The end walls of our carts have openings 331 mm wide between the handle's legs and 457 mm tall between its crossbars. Cartons with sides down to 200 mm must not slip through, so each opening gets one piece up its middle.

It stands between two crossbars, 15 mm wide fore and aft with 2 mm corner radii, and is welded to both. A carton that leans on the handle with 440 N can put half of that on this piece, at mid-height. The handle lifts out by hand, so keep it light. It is painted after welding and used indoors. There are four openings per cart: 12,000 pieces a year.

One bar in the middle is enough: at 14 mm wide it leaves two gaps of about 159 mm, less than the smallest carton.

Square tube, 14 x 14 x 1.2 mm in S235, fits within the crossbars' 15 mm faces, so nothing sticks out to catch a carton. With 220 N at mid-height and the ends taken as free to turn, the moment is 25 N·m and the stress about 113 MPa. Each piece weighs about 0.2 kg.

The ends need only a square saw cut at 457 mm: the crossbars are flat in the middle, and the weld fills the gap of up to 0.7 mm over their rounded corners. There are no holes, and welding all round closes the tube.

The part in FreeCAD (millimetres):

```python
"""Upright."""

import FreeCAD as App
import Part
from FreeCAD import Vector

BAR_H = 25
BAR_PITCH = 482
UPRIGHT_W, UPRIGHT_WALL, UPRIGHT_L, TUBE_CORNER = 14, 1.2, BAR_PITCH - BAR_H, 2


def box_bar(width, height, length, corner):
    bar = Part.makeBox(width, height, length, Vector(-width / 2, -height / 2, 0))
    upright_edges = [e for e in bar.Edges if abs(e.tangentAt(e.FirstParameter).z) > 0.99]
    return bar.makeFillet(corner, upright_edges)


def box_section(width, height, wall, length):
    outer = box_bar(width, height, length, TUBE_CORNER)
    inner = box_bar(width - 2 * wall, height - 2 * wall, length, TUBE_CORNER - wall)
    return outer.cut(inner)


upright = box_section(UPRIGHT_W, UPRIGHT_W, UPRIGHT_WALL, UPRIGHT_L)

result = upright
Part.show(result)
```
